- The lower half of a motor's power connector: it joins the housing to a removable hood that holds the socket.
- Datum: rear face, centre line, underside. The housing's flat top lies 0.8 below.
- Housing: four M5 threads at 11 and 63, 22 either side. Leads, a plug and an earth lug need an opening from 9.5 to 57, 29 wide. A 1 mm gasket lies between.
- Hood: it meets the base on a plane 68.5 high at the rear that falls forward at 35.5°, 77 long from above and 68 wide. Four upright M4 screws at 26.5 and 53.5, 30.2 either side. A 1 mm gasket in the hood presses on the rim, inside the screws. Two lips on the hood, 2.8 thick, drop 5 below the rim along the side walls; their front ends fit the bosses of the front screws with 0.05 play and take the slope's thrust off the screws.
- If a live wire touches it, the current must find a path to the housing.
- IP65, up to 135 °C, painted outside.
- 3,000 a year.

A thin box with a slanted rim suits pressure die casting in A380. The die parts on the rim, so the inside draws straight out. Walls are 4 thick, with about 1° of draft. The front wall is 6.5 at the rim and steps back outside to 3.3 at its foot.

Underneath, four feet 9 across stand 0.8 down on the housing and fix the gasket at 20% squeeze. Only a land 3 wide round the edge presses on it; inside, the face is relieved by 0.5. Squeezing the whole face would take much of the screws' force before the feet touched.

The M5 screws sit on spot faces 10 across, kept free of paint, so they carry the earth current. The floor's opening is 51 by 35. Bosses of 5.5 radius grow from the side walls for the M4 threads, 10 deep. Each thread starts on a small flat below the slope, so drill and tap enter square.

The part in FreeCAD (millimetres):

```python
"""Connector base."""

import math

import FreeCAD as App
import Part
from FreeCAD import Vector

BARE_SEAT = 0.3  # depth of the seats that carry earth current; they are masked from the paint
GASKET_GAP = 0.8
DIE_DRAFT = 0.8
CORE_DRAFT = 1.5
CLEARANCE = {2.5: 2.7, 3: 3.4, 4: 4.5, 5: 5.5, 6: 6.6, 8: 9}
PITCH = {2.5: 0.45, 3: 0.5, 4: 0.7, 5: 0.8, 6: 1, 8: 1.25, 12: 1.75}
CONNECTOR_L, CONNECTOR_W, CONNECTOR_R = 77, 68, 3
SEAM_Z, SEAM_ANGLE = 68.5, 35.5
SEAM_SLOPE = math.tan(math.radians(SEAM_ANGLE))
BASE_WALL, BASE_FRONT_WALL, BASE_FLOOR = 4, 6.5, 4
SETBACK, SETBACK_Z = 3.5, (5, 10.5)
BASE_SCREWS = [(x, y) for x in (11, 63) for y in (-22, 22)]
BASE_SEAT_D = 10
BASE_OPENING, BASE_OPENING_R = (8, 59, 35), 9  # from, to, width
FOOT_D = 9
BASE_GASKET = (1, CONNECTOR_L - SETBACK - 0.5, CONNECTOR_W - 2)
BASE_LAND, BASE_RELIEF, RELIEF_DRAFT = 3, 0.5, 30  # only this land squeezes the gasket, which bulges into the relief inside it
HOOD_SCREWS = [(x, y) for x in (26.5, 53.5) for y in (-30.2, 30.2)]
BOSS_R = 5.5
HOOD_THREAD_L = 10


def rise(length, angle):
    return length * math.tan(math.radians(angle))


def rounded_rectangle(x1, x2, width, radius, z=0.0):
    """A wire from x1 to x2, centred on y = 0."""
    y1, y2 = -width / 2, width / 2
    r, k = radius, radius * (1 - math.sqrt(0.5))
    curves = [
        Part.LineSegment(Vector(x1 + r, y1, z), Vector(x2 - r, y1, z)),
        Part.Arc(Vector(x2 - r, y1, z), Vector(x2 - k, y1 + k, z), Vector(x2, y1 + r, z)),
        Part.LineSegment(Vector(x2, y1 + r, z), Vector(x2, y2 - r, z)),
        Part.Arc(Vector(x2, y2 - r, z), Vector(x2 - k, y2 - k, z), Vector(x2 - r, y2, z)),
        Part.LineSegment(Vector(x2 - r, y2, z), Vector(x1 + r, y2, z)),
        Part.Arc(Vector(x1 + r, y2, z), Vector(x1 + k, y2 - k, z), Vector(x1, y2 - r, z)),
        Part.LineSegment(Vector(x1, y2 - r, z), Vector(x1, y1 + r, z)),
        Part.Arc(Vector(x1, y1 + r, z), Vector(x1 + k, y1 + k, z), Vector(x1 + r, y1, z)),
    ]
    return Part.Wire([curve.toShape() for curve in curves])


def tapered_block(x1, x2, width, radius, z, height, taper):
    """A rounded block that narrows from z on; a negative height goes down."""
    inset = rise(abs(height), taper)
    return Part.makeLoft([rounded_rectangle(x1, x2, width, radius, z),
                          rounded_rectangle(x1 + inset, x2 - inset, width - 2 * inset, radius - inset, z + height)], True, True)


def above(shape, z):
    """The part of the shape above this height."""
    return shape.common(Part.makeBox(300, 300, 200, Vector(-100, -150, z)))


def drill_depth(d, thread):
    """Full-diameter depth of a blind tap hole: three pitches beyond the thread."""
    return thread + 3 * PITCH[d]


def tapped_hole(d, thread):
    """A blind tapped hole that goes down from z = 0, with its tap drill's point."""
    core, depth = (d - PITCH[d]) / 2, drill_depth(d, thread)
    points = [(0, 0), (d / 2, 0), (d / 2, -thread), (core, -thread), (core, -depth), (0, -depth - rise(core, 20)), (0, 0)]
    half = Part.Face(Part.makePolygon([Vector(r, 0, z) for r, z in points]))
    return half.revolve(Vector(0, 0, 0), Vector(0, 0, 1), 360)


def seam_plane(height):
    """The diagonal joint, where it passes the connector's rear face at this height."""
    return App.Placement(Vector(0, 0, height), App.Rotation(Vector(0, 1, 0), SEAM_ANGLE))


def along_seam(x):
    return x / math.cos(math.radians(SEAM_ANGLE))


def seam_outline(height, rear, front, width, inset=0.0):
    """A rounded rectangle on such a plane; rear, front and width as seen from above."""
    outline = rounded_rectangle(along_seam(rear + inset), along_seam(front - inset), width - 2 * inset, CONNECTOR_R - inset / 2)
    outline.Placement = seam_plane(height)
    return outline


def tap_top(x):
    """Where a hood screw's thread starts: on a flat just under the slope."""
    return SEAM_Z - SEAM_SLOPE * (x + CLEARANCE[4] / 2) - 0.5


def connector_base_body():
    deep, (rear, front, across) = SEAM_Z + 5, BASE_GASKET
    body = Part.makeLoft([seam_outline(SEAM_Z, 0, CONNECTOR_L, CONNECTOR_W),
                          seam_outline(SEAM_Z - deep, 0, CONNECTOR_L, CONNECTOR_W, rise(deep, DIE_DRAFT))], True, True)
    body = above(body, 0)
    # the front wall steps back toward the foot
    points = [(CONNECTOR_L - SETBACK - 0.2, -1), (CONNECTOR_L + 1, -1), (CONNECTOR_L + 1, SETBACK_Z[1] + 1.5),
              (CONNECTOR_L - SETBACK, SETBACK_Z[0]), (CONNECTOR_L - SETBACK - 0.2, -1)]
    step = Part.Face(Part.makePolygon([Vector(x, -CONNECTOR_W, z) for x, z in points]))
    body = body.cut(step.extrude(Vector(0, 2 * CONNECTOR_W, 0)))
    # relief inside the sealing land
    body = body.cut(tapered_block(rear + BASE_LAND, front - BASE_LAND, across - 2 * BASE_LAND, CONNECTOR_R, 0, BASE_RELIEF, RELIEF_DRAFT))
    feet = [Part.makeCone(FOOT_D / 2 - 0.1, FOOT_D / 2, BASE_RELIEF + GASKET_GAP, Vector(x, y, -GASKET_GAP)) for x, y in BASE_SCREWS]
    return body.multiFuse(feet)


def base_boss(x, y):
    """It runs on past the joint."""
    joint = SEAM_Z - SEAM_SLOPE * x
    return Part.makeCone(BOSS_R + rise(joint, 1), BOSS_R - rise(8, 1), joint + 8, Vector(x, y, 0))


def connector_base_room():
    deep, walls = SEAM_Z + 5, (BASE_WALL, CONNECTOR_L - BASE_FRONT_WALL, CONNECTOR_W - 2 * BASE_WALL)
    room = Part.makeLoft([seam_outline(SEAM_Z + 1, *walls),
                          seam_outline(SEAM_Z - deep, *walls, rise(deep, CORE_DRAFT - 0.3))], True, True)
    room = above(room, BASE_FLOOR)
    for x, y in HOOD_SCREWS:  # bosses for the hood's screws
        room = room.cut(base_boss(x, y))
    # opening for the leads and the earth lug
    opening = tapered_block(*BASE_OPENING, BASE_OPENING_R, BASE_FLOOR, BASE_RELIEF - BASE_FLOOR, 4)
    return room.fuse(opening)


base = connector_base_body().cut(connector_base_room())
for x, y in BASE_SCREWS:
    base = base.cut(Part.makeCylinder(CLEARANCE[5] / 2, 2 * BASE_FLOOR + 1, Vector(x, y, -BASE_FLOOR - 0.5)))
    # bare seats: the four screws bond the base to the housing
    base = base.cut(Part.makeCylinder(BASE_SEAT_D / 2, BARE_SEAT, Vector(x, y, BASE_FLOOR - BARE_SEAT)))
for x, y in HOOD_SCREWS:
    top = Vector(x, y, tap_top(x))
    base = base.cut(Part.makeCylinder(CLEARANCE[4] / 2, 8, top))
    base = base.cut(tapped_hole(4, HOOD_THREAD_L).translated(top))

result = base.removeSplitter()
Part.show(result)
```
